Each of the four main wheel bearing sets on a tracked robot has two ball bearings of 30 x 47 x 9 mm in one 47 mm bore, with 35 mm between their facing sides. Something must hold the two outer rings at that distance while a 30 mm axle and the inner rings turn relative to it, and pass on side thrust of up to 1 kN when the loaded robot leans on a kerb. It sits behind seals or caps, is fitted by hand between the two bearings, and 400 are used a year.

A plain ring does the whole job: 35 mm long, 46.9 mm outside and 43 mm inside. The 0.1 mm of play in the bore lets it slide in by hand. The 43 mm bore keeps it on the rim of the outer rings and 6.5 mm away from the axle.

The ends have 0.3 mm chamfers on both edges, so a ring 1.35 mm wide carries the thrust: 1,000 N / (π × 45 × 1.35) = 5 MPa. Steel would only add weight, so it is 6061 aluminium, turned from tube to waste little metal. Its length is the one size that matters, as it sets where the second bearing stands; both ends are therefore faced on the lathe.

CAD program (build123d, mm):

```python
"""Bearing spacer."""

import math
from build123d import *

def contour(profile):
    """A lathe profile of (diameter, z, corner) as runs of (radius, z): two points a line, three an arc. A corner is a chamfer, or a radius if negative."""
    profile = [p for p, before in zip(profile, profile[-1:] + profile) if p[:2] != before[:2]]
    points, turns = [Vector(p[0] / 2, p[1]) for p in profile], []
    for k, p in enumerate(points):
        size = profile[k][2] if len(profile[k]) > 2 else 0
        a, b = (points[k - 1] - p).normalized(), (points[(k + 1) % len(points)] - p).normalized()
        half = math.radians(a.get_angle(b)) / 2
        if size < 0:
            reach = -size / math.tan(half)
            turns.append([p + a * reach, p + (a + b).normalized() * (size - size / math.sin(half)), p + b * reach])
        else:
            turns.append([p + a * size, p + b * size] if size else [p])
    runs = []
    for turn, after in zip(turns, turns[1:] + turns[:1]):
        runs += [turn] * (len(turn) > 1) + [[turn[-1], after[0]]] * ((turn[-1] - after[0]).length > 1e-6)
    return [[(p.X, p.Y) for p in run] for run in runs]


def turned(profile, mode=Mode.ADD, plane=Plane.XZ):
    with BuildSketch(plane) as section:
        with BuildLine():
            for run in contour(profile):
                ThreePointArc(*run) if len(run) == 3 else Line(*run)
        make_face()
    revolve(section.sketch, Axis(plane.origin, plane.y_dir), mode=mode)


def sleeve(bore, outside, start, end, edge=0.3):
    return [(bore, start, edge), (outside, start, edge), (outside, end, edge), (bore, end, edge)]


BEARING_SPACER = sleeve(43, 46.9, 0, 35)
profile = BEARING_SPACER

with BuildPart() as piece:
    turned(profile)

result = piece.part
```
